Design the post that holds the top deck of a racing quadcopter above its bottom plate. Each frame has four, so 8,000 a year are needed.

Heights run from the bottom plate's upper face.

- Deck underside at 36 mm.
- An M3 screw enters each end by 6 mm.
- Two upright camera plates, 36.08 ±0.03 mm high, stand beside the front posts. Tightening the deck must always pinch them, by no more than 0.15 mm.
- The nearest camera plate edge is 4.9 mm from the post's axis. The smallest ears that the post stands on have a radius of 3.5 mm.
- The builder must be able to hold the post by hand while driving a screw.
- Visible in use: red, and proof against wet grass.
- Every gram counts.

The pinch decides the accuracy. With the length held to 36 ±0.03 mm, the camera plates stand 0.02 to 0.14 mm proud, so they are always clamped. Turning from 6061-T6 bar holds that, and anodising gives the red and the corrosion protection.

The heads are 6 mm across, which stays inside the 3.5 mm ears and clears the camera plates by 1.9 mm. Each is diamond knurled over 7 mm for the fingers. Between them the post is turned down to 4.5 mm, which saves about 0.7 g, and a rounded shoulder leads into the taper.

M3 threads run 7.5 mm deep for 6 mm of screw, with the drill going to 9 mm to give the tap room. The drilled hole runs on into the waist and leaves a 1 mm wall there, the weakest section in a crash. Both ends are alike, so the post can't go in upside down.

CAD program (CadQuery, mm):

```python
"""Standoff. Both heads are diamond knurled over KNURL_L, and tapped M3."""

import math
import cadquery as cq

THREAD_D, PITCH = 3, 0.5
LEAD_IN = 0.3  # chamfer on the side where a screw enters
POST_L = 36
POST_D, POST_WAIST_D = 6, 4.5
KNURL_L = 7  # the diamond knurl is rolled on the lathe and drawn plain
POST_TAPER_L, POST_SHOULDER_R, POST_CHAMFER = 1, 2, 0.3
TAP_DEPTH, TAP_DRILL_DEPTH = 7.5, 9
DRILL_POINT = 118

head, waist, core = POST_D / 2, POST_WAIST_D / 2, (THREAD_D - PITCH) / 2
point = core / math.tan(math.radians(DRILL_POINT / 2))
section = (
    cq.Sketch()
    .polygon([
        (THREAD_D / 2 + LEAD_IN, 0), (head - POST_CHAMFER, 0), (head, POST_CHAMFER), (head, KNURL_L),
        (waist, KNURL_L + POST_TAPER_L), (waist, POST_L / 2), (0, POST_L / 2), (0, TAP_DRILL_DEPTH + point),
        (core, TAP_DRILL_DEPTH), (core, TAP_DEPTH), (THREAD_D / 2, TAP_DEPTH), (THREAD_D / 2, LEAD_IN),
        (THREAD_D / 2 + LEAD_IN, 0),
    ])
    .vertices(cq.selectors.NearestToPointSelector((head, KNURL_L, 0)))
    .fillet(POST_SHOULDER_R)
)
post = (
    cq.Workplane("XZ")
    .placeSketch(section)
    .revolve(360, (0, 0, 0), (0, 1, 0))
    .mirror("XY", (0, 0, POST_L / 2), union=True)
)

result = post
```
